Between squeezes, something has to stop the smooth 8 mm steel rod of our sealant gun from sliding back under 880 N. This plate does that by tilting on the rod, and lets go when a thumb presses it.

Measure from the rod's axis. On one side, 14 mm out, the frame offers a fulcrum: the underside of a T-shaped lug with a 13 mm wide head, a 6 mm neck and a 4 mm high groove each side. The thumb presses on the other side, where there is room up to 45 mm out. A stop on the frame ends the plate's swing 1.4 degrees past square to the rod. An 11.5 mm spring round the rod pushes the plate rearward with up to 17 N. With no pressure, the thumb should need no more than 15 N. Rod friction may be as low as 0.13. We make 50,000 guns a year, for outdoor use.

The plate grips by the edges of its hole, so those must be hard and square. It is blanked from C45 strip, the hole is drilled to size, and then it is hardened and zinc plated.

The hole is 8.15 mm and bites at 2.7 degrees. At 3 mm thick and with that tilt, the two biting edges lie 3 x cos 2.7 + 8.15 x sin 2.7 = 3.38 mm apart along the rod. With a 14 mm lever, the plate locks above a friction of 3.38 / (2 x 14) = 0.121, under the 0.13 given. An 8.3 mm hole would bite at 5.1 degrees, with the edges 3.73 mm apart, and lock only above 0.133, so it could slip on the slickest rods.

The frame's stop, 1.4 degrees past square, lies 4.1 degrees of swing from the bite. The rod comes free there, as the hole would bite the other way only at 2.7 degrees past square. 

The plate is widest, 20 mm, round the hole. If the 11.85 mm left there carries the whole moment, it sees 880 x 14 / 17.8 = 690 MPa, which is why it is hardened. A fork with a 7.6 mm gap slides over the lug's neck. The tab reaches 38 mm out, so the thumb needs only about 5 N.

The part in FreeCAD (millimetres):

```python
"""Release plate."""

import FreeCAD as App
import Part
from FreeCAD import Vector

RELEASE_T = 3
RELEASE_HOLE = 8.15  # bites on the rod at 2.7 degrees; a wider hole needs more friction to lock
FORK_GAP = 7.6  # the plate's fork lies in a groove on each side of the lug
RELEASE_SIDE = [(-38, 5, 4.5), (-16, 6, 12), (-5, 10, 10), (6, 10, 10), (18, 8, 2), (18, FORK_GAP / 2, 1.5), (9.6, FORK_GAP / 2, 2)]  # widest round the hole


def outline(corners, thickness):
    """A flat plate through corners (x, y, radius)."""
    points = [Vector(x, y, 0) for x, y, r in corners]
    plate = Part.Face(Part.makePolygon(points + points[:1])).extrude(Vector(0, 0, thickness))
    for x, y, r in corners:
        middle = Vector(x, y, thickness / 2)
        edge = min(plate.Edges, key=lambda e: e.CenterOfMass.distanceToPoint(middle))
        plate = plate.makeFillet(r, [edge])
    return plate


def mirrored(side):
    """The corners of an outline that is symmetric about x, from those of one side."""
    return side + [(x, -y, r) for x, y, r in reversed(side)]


hole = RELEASE_HOLE
thickness = RELEASE_T

result = outline(mirrored(RELEASE_SIDE), thickness).cut(
    Part.makeCylinder(hole / 2, thickness)
)
Part.show(result)
```
